The outer burner banks of our kebab grill swing on upright pivots and must be clamped at any angle. We need the piece under each bank that does this; 120 a year, the second one turned over.

Datum is the pivot, X along the bank, Y to its back. An M8 clamp screw, tightened by hand, stands in the deck below, 212 mm from the pivot. Seen from the bank it moves from 84° to 109°, measured from X, and the swing must end there. The gap between deck and bank is 8 mm. The bank's steel floor has an edge from X −23, Y 92 to X 62, Y 200; there is solid metal for 20 mm inside it. A hinge link fills the gap within 97 mm of the pivot.

A 200 N push at the bank's far end puts 280 N on the screw. It is hot and greasy there.

The part must fill an 8 mm gap, reach from the bank's floor to the screw, and limit the swing. A flat plate with a curved slot does all three, so I cut it by laser from 8 mm 304 steel. At full gap height it also rests on the deck and helps to carry the bank, and the screw clamps it without bending it.

The slot is 9 mm wide on a 212 mm radius. Its ends meet the screw at 84° and 109°, so no separate stops are needed. There the 280 N presses on 8 × 8 mm of steel, which is only 4.4 MPa. Between the ends friction alone holds the plate. With 0.1 on its two greasy faces, the screw must press with 280 / (2 × 0.1) = 1,400 N. That takes about 0.2 × 8 mm × 1,400 N = 2.2 N m, which a firm hand gives, with little to spare.

One side of the plate laps under the bank's floor by about 20 mm, where it is welded. The nearest corner stays 100 mm from the pivot, clear of the link. At least 12 mm of metal surrounds the slot. All corners are rounded, since hands work here.

CAD program (OpenSCAD, mm):

```openscad
// Wing quadrant. Welded under a wing, it slides on the deck; its slot ends the swing, and the screw in the slot clamps it. Its origin is the pivot.

$fn = 96;
eps = 0.01;

LINK_T = 8;
WING_SWING = 25;
CLEARANCE = 9;  // for an M8 screw

QUADRANT_R = 212;  // a wing's clamp screw, seen from its pivot
QUADRANT_ANGLE = 84;

function xy(c) = [c[0], c[1]];
function unit(v) = v / norm(v);

// The centre of the rounding of corner c, between its neighbours a and b.
function round_centre(a, c, b) =
    let (u = unit(xy(a) - xy(c)), v = unit(xy(b) - xy(c)))
    xy(c) + (u + v) * c[2] / abs(cross(u, v));

// A convex face through corners [x, y, radius].
module outline(corners) {
    n = len(corners);
    hull()
        for (i = [0 : n - 1])
            translate(round_centre(corners[(i + n - 1) % n], corners[i], corners[(i + 1) % n]))
                circle(corners[i][2]);
}

module plate(t, corners) {
    linear_extrude(t) outline(corners);
}

// A slot of width w along an arc of radius r about the origin, cut through thickness t.
module arc_slot(r, start, end, w, t) {
    translate([0, 0, -eps]) {
        rotate([0, 0, start])
            rotate_extrude(angle = end - start, $fn = 720)
                translate([r - w / 2, 0]) square([w, t + 2 * eps]);
        for (a = [start, end])
            rotate([0, 0, a])
                translate([r, 0, 0]) cylinder(d = w, h = t + 2 * eps);
    }
}

difference() {
    plate(LINK_T, [[10, 100, 5], [75, 185, 5], [40, 232, 15], [-55, 232, 15], [-92, 205, 12], [-75, 178, 12]]);
    arc_slot(QUADRANT_R, QUADRANT_ANGLE + 0.12, QUADRANT_ANGLE + WING_SWING - 0.12, CLEARANCE, LINK_T);
}
```
